- Carries an inductive bed sensor in front of a printer's drawing head and lets its height be set.
- Datum: in the part's rear face, midway between its two M3 screws, level with the head's underside; x right, y back, z up, in mm.
- Head: vertical seat, x −16 to 15.5, z 0 to 9. M3 × 12 screws at x ±8, z 4.5; their nuts lie 3.5 to 5.9 behind the face. Between them a key stands out, 6 × 5 × 1.25 with 45° flanks.
- Sensor: upright axis at x 17.5, y −15.3. Its face is set between z −40 and −55. The M12 × 1 thread runs from 5.5 to 50 above the face.
- Supplied with the sensor: one nut, 17 across flats and 3 thick, and a 21.5 washer, 2 high.
- Crash: 50 N at the sensor's face, from any side.
- Indoors, 50 °C at most. Make 60 a year.

Across the whole setting range, only z −34.5 to −5 always has thread. The ring therefore sits at z −19.5, with washer and nut below it down to −24.5.

A second nut above can't turn: its corners reach 9.8 mm and the arm is 9.1 mm from the axis. So the ring itself is tapped, and a low hub thickens it from 4.5 to 6.5 mm for more thread.

The part is printed solid in PETG on its back. The arm's layers then run along its main bending stress. With 50 N acting 52 mm below the neck, a section of 14.8 × 6.2 mm sees about 27 MPa before twist. The ring stands up across the layers, so two 5 mm gussets with R6 blends tie it to the arm. The foot meets the ring at 45°, which prints without support.

The screw heads are sunk, leaving 2 mm under them, so M3 × 12 passes right through the nuts. A tapered socket fits the key with 0.2 mm a side.

The model, in build123d:

```python
"""Bracket."""

from build123d import *

BED_EDGE = 0.4  # chamfer that takes up the spread of the first layer
LEAD_IN = 0.4
KEY_LONG, KEY_WIDE, KEY_HIGH = 6, 5, 1.25  # tapered key that locates the bracket
KEY_PLAY = 0.2  # a side
M3_CLEAR = 3.4
SEAT_HIGH = 9
BRACKET_WIDE, BRACKET_THICK = 31, 6.2
BRACKET_SPAN, BRACKET_SCREW_Z = 16, SEAT_HIGH / 2
BRACKET_BORE_D, BRACKET_GRIP = 6.5, 2
STEP_ASIDE, STEP_DOWN, BRACKET_DROP = 17.5, 6, 19.5
RING_D, RING_THICK, RING_OUT = 24, 4.5, 15.3
HUB_D, HUB_HIGH = 14, 2  # a flat cone, webbed to the arm, stiffens the ring and lengthens its thread
GUSSET_FILLET, NECK_FILLET = 6, 2
GUSSET = 5  # wide
PROBE_D = 12
PROBE_PITCH = 1
ON_END = (Align.CENTER, Align.CENTER, Align.MIN)


def key(play=0):
    """A key with 45 degree flanks on z = 0, or with play its socket."""
    with BuildPart(mode=Mode.PRIVATE) as wedge:
        with BuildSketch():
            Rectangle(KEY_LONG + 2 * play, KEY_WIDE + 2 * play)
        extrude(amount=KEY_HIGH + play, taper=45)
    return wedge.part


half = BRACKET_WIDE / 2
left, right, floor = STEP_ASIDE - half, STEP_ASIDE + half, RING_THICK - BRACKET_DROP
with BuildPart() as bracket:
    # Arm, which steps down and to the right
    with BuildSketch(Plane.XZ) as arm:
        Polygon((-half, SEAT_HIGH), (-half, 0), (left, -STEP_DOWN), (left, -BRACKET_DROP), (right, -BRACKET_DROP),
                (right, -STEP_DOWN), (half, 0), (half, SEAT_HIGH), align=None)
        fillet([arm.vertices().sort_by_distance(corner)[0] for corner in ((left, -STEP_DOWN), (half, 0))], NECK_FILLET)
    extrude(amount=BRACKET_THICK)
    # Foot, which runs into the ring at 45 degrees, and the ring's hub
    with BuildSketch(Plane.XY.offset(-BRACKET_DROP)) as foot:
        Polygon((left, 0), (left, -RING_OUT), (left + half / 2, -RING_OUT - half / 2),
                (right - half / 2, -RING_OUT - half / 2), (right, -RING_OUT), (right, 0), align=None)
        with Locations((STEP_ASIDE, -RING_OUT)):
            Circle(RING_D / 2)
    extrude(amount=RING_THICK)
    with Locations((STEP_ASIDE, -RING_OUT, floor)):
        Cone(RING_D / 2 - LEAD_IN, HUB_D / 2, HUB_HIGH, align=ON_END)
        Box(HUB_D, RING_OUT - BRACKET_THICK, HUB_HIGH, align=(Align.CENTER, Align.MIN, Align.MIN))
    # A gusset at each side, blended into arm and foot, and trimmed to their outlines
    with BuildSketch(Plane.YZ.offset(left), Plane.YZ.offset(right - GUSSET)) as gusset:
        top, toe = (-BRACKET_THICK, -STEP_DOWN), (-RING_OUT, floor)
        Polygon((0, 0), (-BRACKET_THICK, 0), top, toe, (-RING_OUT - half / 2, floor), (-RING_OUT - half / 2, -BRACKET_DROP),
                (0, -BRACKET_DROP), align=None)
        fillet([gusset.vertices().sort_by_distance(corner)[0] for corner in (top, toe)], GUSSET_FILLET)
    gussets = extrude(amount=GUSSET, mode=Mode.PRIVATE)
    add(gussets & extrude(foot.sketch, amount=BRACKET_DROP, mode=Mode.PRIVATE)
        & extrude(arm.sketch, amount=RING_OUT + half, mode=Mode.PRIVATE))
    chamfer(bracket.faces().sort_by(Axis.Y)[-1].edges(), BED_EDGE)
    # The probe's hole, printed at the core size of the M12 x 1 thread that is tapped in it
    with Locations((STEP_ASIDE, -RING_OUT, floor + HUB_HIGH)):
        CounterSinkHole((PROBE_D - PROBE_PITCH) / 2, PROBE_D / 2 + LEAD_IN, RING_THICK + HUB_HIGH, 90)
    # Screws and key socket
    with Locations([Pos(side * BRACKET_SPAN / 2, -BRACKET_THICK, BRACKET_SCREW_Z) * Rot(X=90) for side in (-1, 1)]):
        CounterBoreHole(M3_CLEAR / 2, BRACKET_BORE_D / 2, BRACKET_THICK - BRACKET_GRIP, BRACKET_THICK)
    with Locations(Pos(Z=BRACKET_SCREW_Z) * Rot(X=90)):
        add(key(KEY_PLAY), mode=Mode.SUBTRACT)

result = bracket.part
```
